Please design the moving jaw of an electric gripper: it joins a rail carriage, a drive pinion and the customer's finger. Two per gripper, 1,200 a year.

Datum: centre of the carriage's top; x is travel, +y points away from the pinion, z outward.
- Carriage: M3 threads, 3.5 deep, at (±10, ±10). Its reference side is y = 13.5.
- Pinion: module 1, 18 teeth, 20°, axis at y = -25.5, teeth from z = 0.5 to 7.8. Travel ±21.25.
- Stop blocks: at x = ±49.75 from mid-stroke, from y = -15.5 inward, z = 0 to 7. They must act 0.5 mm beyond the travel.
- Finger: four M5 in a row along x at 16 pitch, centred on the carriage, with 8 mm sleeves entering 2.5.

Loads: 300 N along x, 65 mm above the finger face; 400 N either way along z; 750 N peak at the teeth. Open to spray and chips.

Finger threads, teeth and stops all load this part, so it is one piece of tempered 42CrMo4. It is milled from flat bar, then the rack is cut and induction hardened, and the jaw is nickel plated.

- The body is 58 x 8 mm. The M3 heads sink 3 mm, flush, and clamp 5 mm; M3 x 8 screws then enter the carriage by 3 mm.
- A lip 2 mm thick and 3 mm deep lies against the carriage's reference side and sets the rack's distance from the pinion.
- The rack is 6.3 mm wide, from z = 1 to 7.3, so the pinion's teeth cover it fully. Its 17 gaps reach 25.1 mm each way, past the 21.25 mm of travel.
- The rack is 56 mm long: 28 + 21.75 = 49.75, where its ends meet the blocks. The body stays at y = -14 or beyond and passes them by 1.5 mm.
- Below the sleeve seats, 5.5 mm of M5 thread remains.

The part in CadQuery (millimetres):

```python
"""Jaw."""

import math
import cadquery as cq

LEAD = 0.3  # lead-in of seats and spigots
CLEAR = {2.5: 2.9, 3: 3.4, 4: 4.5, 5: 5.5, 6: 6.6}
RAIL_Y = 25.5
CARRIAGE_W = 27
CARRIAGE_PATTERN = 20
CARRIAGE_HOLES = [(a * CARRIAGE_PATTERN / 2, b * CARRIAGE_PATTERN / 2) for a in (-1, 1) for b in (-1, 1)]
JAW_L, JAW_T, JAW_OUT, JAW_IN, JAW_CHAMFER = 58, 8, 15.5, -14, 0.6
LIP_H, LIP_IN = 3, CARRIAGE_W / 2
RACK_Z, RACK_GAPS = (1, 7.3), 17
RACK_BACKLASH = 0.1  # with the 0.04 by which the pinion's teeth are thinned, it leaves 0.19 of centre distance for the fits of pinion shaft, rail and jaw
RACK_L, RACK_END_R = 56, 2.5  # the rack ends short of the jaw, which leaves metal in the stops
JAW_HEAD_D, JAW_HEAD_DEPTH = 6.2, 3
FINGER_HOLES = [(16 * (k - 1.5), 0) for k in range(4)]  # M5
SLEEVE_D = 8
SLEEVE_SEAT = 2.5
PRESSURE = 20
RACK_PINION = (1, 18)
PITCH_R = RACK_PINION[0] * RACK_PINION[1] / 2
RACK_LINE = PITCH_R - RAIL_Y
RACK_TIP = RACK_LINE - RACK_PINION[0]


def jaw_body():
    """The jaw's plate and lip, with its outer corners and upper edges chamfered."""
    lip_space = (
        cq.Workplane("XY")
        .box(JAW_L, 2 * CARRIAGE_W, LIP_H, centered=(True, False, False))
        .translate((0, LIP_IN - 2 * CARRIAGE_W, -LIP_H))
    )
    return (
        cq.Workplane("XY")
        .box(JAW_L, JAW_OUT - JAW_IN, LIP_H + JAW_T, centered=(True, False, False))
        .translate((0, JAW_IN, -LIP_H))
        .edges("|Z and >Y").chamfer(JAW_CHAMFER)
        .faces(">Z").edges("not <Y").chamfer(JAW_CHAMFER)
        .cut(lip_space)  # the lip lies against the carriage's reference side
    )


def rack_body():
    """The rack; a round of RACK_END_R takes each end back and runs out at the jaw's corner."""
    height = RACK_Z[1] - RACK_Z[0]
    x = RACK_L / 2 + RACK_END_R
    round_y = JAW_IN - math.sqrt(RACK_END_R ** 2 - (x - JAW_L / 2) ** 2)
    blank = (
        cq.Workplane("XY", origin=(0, 0, RACK_Z[0]))
        .moveTo(0, RACK_TIP)
        .lineTo(RACK_L / 2, RACK_TIP)
        .lineTo(RACK_L / 2, round_y)
        .tangentArcPoint((JAW_L / 2, JAW_IN), relative=False)
        .lineTo(0, JAW_IN)
        .mirrorY()
        .extrude(height)
    )
    gap = (
        cq.Workplane("XY")
        .polyline([(side * half(d), d) for side, d in ((-1, -module), (1, -module), (1, 1.25 * module), (-1, 1.25 * module))])
        .close()
        .extrude(height)
        .val()
    )
    gaps = (
        cq.Workplane("XY", origin=(0, RACK_LINE, RACK_Z[0]))
        .rarray(math.pi * module, 1, RACK_GAPS, 1)
        .eachpoint(lambda loc: gap.moved(loc))
    )
    return blank.cut(gaps)


module = RACK_PINION[0]
half = lambda depth: math.pi * module / 4 + RACK_BACKLASH / 2 - depth * math.tan(math.radians(PRESSURE))

jaw = (
    jaw_body()
    .union(rack_body())
    .faces(">Z").workplane(origin=(0, 0, JAW_T))
    .pushPoints(CARRIAGE_HOLES)
    .cboreHole(CLEAR[3], JAW_HEAD_D, JAW_HEAD_DEPTH)
    .faces(">Z").workplane(origin=(0, 0, JAW_T))
    .pushPoints(FINGER_HOLES)  # M5 with seats for centring sleeves of 8
    .cboreHole(5, SLEEVE_D, SLEEVE_SEAT)
    .faces(">Z").edges("%CIRCLE").edges(cq.selectors.RadiusNthSelector(-1))
    .chamfer(LEAD)
)

result = jaw
```
